Two 8 mm lines climb each side of a forklift's mast and need a tie-off point, so that they don't swing into the moving inner mast. Please design the piece that the cable ties go round.

It stands on the top edge of a fixed cross tie, 20 mm thick and of S355. Take that tie's upper front edge as datum, with y forward and z up. The piece's middle is 211 mm from the truck's centreline. The lines run vertically at y 26, 41 and 56 mm outboard of that middle. They should be tied about 80 mm above the edge.

The inner mast's cross member slides past with its rear face at y 40. Keep 8 mm away from it. The only load is the pull of the ties. 240 a year, indoors, painted.

A small angle of 5 mm S355, laser-cut and bent once, brings the tie point forward from the cross tie to the lines. It is welded on, since the tie is S355 too and nothing here needs to come off.

The upright leg stands on the tie's edge from y −8 to −3, which leaves room for a weld on both sides. At z 78 the sheet turns forward and ends at y 32, exactly 8 short of the passing member. The bend's inside radius is 8.

Two 8.5 holes, 22 apart, take the cable ties at y 19. The outer one lies 13 from the side edge, so a tie passes round the edge to the lines. The lug is 48 wide, which keeps both holes well inside the sheet.

The model, in OpenSCAD:

```openscad
// Hose lug, drawn from the side: x runs forward (the brief's y) and y up (its z),
// with the cross tie's upper front edge at x 900, y 921. z runs across the truck,
// from the piece's middle.

$fn = 96;
eps = 0.01;

UPPER_TIE_Z = [755, 921];
INNER_TIE_Y = 940;
PASSING = 8;  // between the inner ties and what is welded to the outer mast

t = 5;              // sheet
width = 48;
upright = 70;       // straight part below the bend
bend_r = 8;         // inside the bend
flange = 27;        // straight part in front of the bend
hole_d = 8.5;

front = INNER_TIE_Y - PASSING;
x0 = front - 35;    // front face of the upright
y0 = UPPER_TIE_Z[1];
bend = [x0 + bend_r, y0 + upright];
under = bend.y + bend_r;  // underside of the flange

// Points of an arc from angle a to angle b
function arc(centre, r, a, b, n = $fn / 4) =
    [for (i = [0 : n]) let (w = a + (b - a) * i / n) centre + r * [cos(w), sin(w)]];

// Section of the bent sheet
module strip() {
    polygon(concat(
        [[x0, y0]],
        arc(bend, bend_r, 180, 90),
        [[bend.x + flange, under], [bend.x + flange, under + t]],
        arc(bend, bend_r + t, 90, 180),
        [[x0 - t, y0]]
    ));
}

module lug() {
    difference() {
        linear_extrude(width, center = true) strip();
        for (z = [-11, 11])
            translate([front - 13, under + t + eps, z])
                rotate([90, 0, 0])
                    cylinder(d = hole_d, h = t + 2 * eps);
    }
}

lug();
```
